Each front pillar of a forklift's overhead guard needs a foot that lets the whole guard be unbolted. Quantity: 300 a year.

Measure x outward from the truck's middle and y forward from the front axle. The foot rests on a mudguard of 6.35 mm steel, flat from x = 365 to 514 and from y = −155 forward past the axle. The mudguard has two holes for M10 bolts at x = 400, y = −55 and −135, with nuts below.

The pillar is a hollow section, 76.2 along the truck by 50.8 across, leaning back 11°. On the foot it covers x = 444 to 495 and y = −123 to −45, and it is welded all round; a rib 19 mm wide on its outer face reaches x = 500. In the roof's falling-load test the force comes down the pillar. The foot stands beside the driver's step, where shoes and hands touch it.

The mudguard is thin, and the pillar would press on it with little more than its own rim. A flat foot of S355, 9.5 mm thick, spreads the force over 127 × 123 mm, about four times the pillar's outline.

It reaches 10 mm past the pillar on the outside, 13 in front and 32 behind, so the weld can run round all four sides. Its rear edge stops at y = −155, where the mudguard's flat ends. Inward it runs to x = 378, so that both bolts sit clear of the pillar, their centres 44 mm from its face. The holes are 11 mm, which lets a welded guard settle onto its bolts.

Laser cutting gives outline and holes in one pass. The corners are rounded to 6 mm and the edges broken by hand, because people touch them. How the foot stands the falling-load test remains to be shown on a whole guard.

CAD program (CadQuery, mm):

```python
"""Front foot."""

import cadquery as cq

T10 = 9.53
EDGE_BREAK = 0.3  # on the cut and sawn edges that a hand meets
CLEAR = {3: 3.4, 4: 4.5, 5: 5.5, 6: 6.6, 8: 9, 10: 11, 12: 13.5, 14: 15.5, 16: 17.5, 24: 26}
FRONT_FOOT_BOLTS = [(400, -55), (400, -135)]
GUARD_X = 495

result = (
    cq.Workplane("XY")
    .box(GUARD_X + 10 - 378, 155 - 32, T10, centered=False)
    .translate((378, -155, 0))
    .edges("|Z")
    .fillet(6)
    .faces("|Z")
    .edges()
    .chamfer(EDGE_BREAK)
    .faces(">Z")
    .workplane(origin=(0, 0, T10))
    .pushPoints(FRONT_FOOT_BOLTS)
    .hole(CLEAR[10])
)
```
